- Holds a machine's electrics, about 2.2 kg, so that they can be wired on a bench and fitted as one.
- Datum: tray centre, x to the right, y to the rear.
- Supports below, M4: (±75, ±138), (-205, -46), (205, ±130). They leave 7 mm above the floor.
- Three drivers, M4: x -204 and -92, at y -92, 0 and 92.
- Controller, M4: x 16 and 76, y -7 and 125.
- Power supply, M4 threads in its base: x 123 and 173, y -65 and 85.
- Circuit board, M3, 8 mm above the tray: x -80, -14, 40, 80 at y -125 and -45; also (±80, -85).
- Room, seen from above: 466 mm between side walls, 310 mm between cross bars.
- Dry, dusty, indoors. 300 a year.

The units must be screwed down from above, since nobody reaches underneath once the tray is in. So the drivers and controller get self-clinching nuts, ten in all, and the board ten pressed-in standoffs. Only the supply is screwed from below, on the bench. An M4 x 10 screw through a 4 mm unit base ends 3 mm above the floor.

The tray is 2 mm galvanised sheet, laser cut with all its 31 holes and then bent. The clinched nuts and standoffs need close, round holes, and none lies nearer than 8 mm to a bend, so bending leaves them true. The zinc is already on, so it needs no coating. It measures 440 x 290 mm, which leaves 13 mm to each side wall and, in plan, 10 mm to each cross bar.

Both short edges are turned up 14 mm. These lips stiffen the sheet and give hands something to hold while the wired tray is lifted in. Seven screws hold it to the floor.

CAD program (CadQuery, mm):

```python
"""Tray."""

import cadquery as cq

SHEET = 2
TRAY_W = 440
TRAY_L = 290
TRAY_LIP = 14
TRAY_SCREWS = [(x, y) for x in (-75, 75) for y in (-138, 138)] + [(-205, -46), (205, -130), (205, 130)]
SUPPLY_AT, CONTROLLER_AT, BOARD_AT = (148, 10), (46, 59), (0, -85)
DRIVERS_AT = {"Y": (-148, -92), "X": (-148, 0), "Z": (-148, 92)}
SUPPLY_HOLES, CONTROLLER_HOLES, DRIVER_HOLES = (50, 150), (132, 60), (112, 0)
BOARD_SCREWS = [(x, y) for x in (-80, -14, 40, 80) for y in (-40, 40)] + [(-80, 0), (80, 0)]
SIDES = (-1, 1)
CLEAR = {3: 3.4, 4: 4.5, 5: 5.5, 6: 6.6, 8: 9}


def grid(pitch, at=(0, 0)):
    """The corners of a rectangular hole pattern; two holes if one pitch is 0."""
    return sorted({(at[0] + i * pitch[0] / 2, at[1] + j * pitch[1] / 2) for i in SIDES for j in SIDES})


STANDOFF_D, CLINCH_D = {3: 4.2, 4: 7.1}, 5.4
UNIT_SCREWS = [p for at in DRIVERS_AT.values() for p in grid(DRIVER_HOLES, at)] + grid(CONTROLLER_HOLES[::-1], CONTROLLER_AT)
BOARD_POSTS = [(BOARD_AT[0] + x, BOARD_AT[1] + y) for x, y in BOARD_SCREWS]

inside = (
    cq.Workplane("XY", origin=(0, 0, SHEET))
    .box(TRAY_W - 2 * SHEET, TRAY_L, TRAY_LIP - SHEET, centered=(True, True, False))
    .edges("|Y and <Z")
    .fillet(SHEET)
)

tray = (
    cq.Workplane("XY")
    .box(TRAY_W, TRAY_L, TRAY_LIP, centered=(True, True, False))
    .edges("|Y and <Z")
    .fillet(2 * SHEET)
    .cut(inside)
)

result = (
    tray.copyWorkplane(cq.Workplane("XY", origin=(0, 0, SHEET)))
    .pushPoints(TRAY_SCREWS + grid(SUPPLY_HOLES, SUPPLY_AT))
    .hole(CLEAR[4], SHEET)
    .pushPoints(BOARD_POSTS)
    .hole(STANDOFF_D[3], SHEET)
    .pushPoints(UNIT_SCREWS)
    .hole(CLINCH_D, SHEET)
)
```
